Installers read the wiring colour code from a marking between the two rows of wire posts on a network jack. The flat there is 8.0 mm wide and 15.9 mm long. Two openings in it must be closed against dust; from the centre of the flat they run from 3.7 mm on one side to 0.5 mm on the other across the width, and from 6.0 to 7.0 mm towards each end. Wires and fingers brush over the marking during wiring. The jack is used indoors at -10 to 60 °C, and 2,000,000 markings are needed a year.

A marking moulded into the plastic couldn't close the openings, so this is a self-adhesive PET film, die-cut from a roll. At 7.6 × 15 mm it stays 0.2 mm clear of the rounded feet of the posts. It overlaps the openings by 0.1 mm at the side and 0.5 mm at the ends. The side overlap is small, so the film has to be placed against a guide. Corners of 0.5 mm radius are less likely to be lifted by a passing wire than square ones. The film is 0.1 mm thick and takes almost no room from the cable.

The model, in CadQuery:

```python
"""Label."""

import cadquery as cq

LABEL_L, LABEL_W, LABEL_T, LABEL_R = 15, 7.6, 0.1, 0.5

result = (
    cq.Workplane("XY")
    .rect(LABEL_W, LABEL_L)
    .extrude(LABEL_T)
    .edges("|Z")
    .fillet(LABEL_R)
)
```
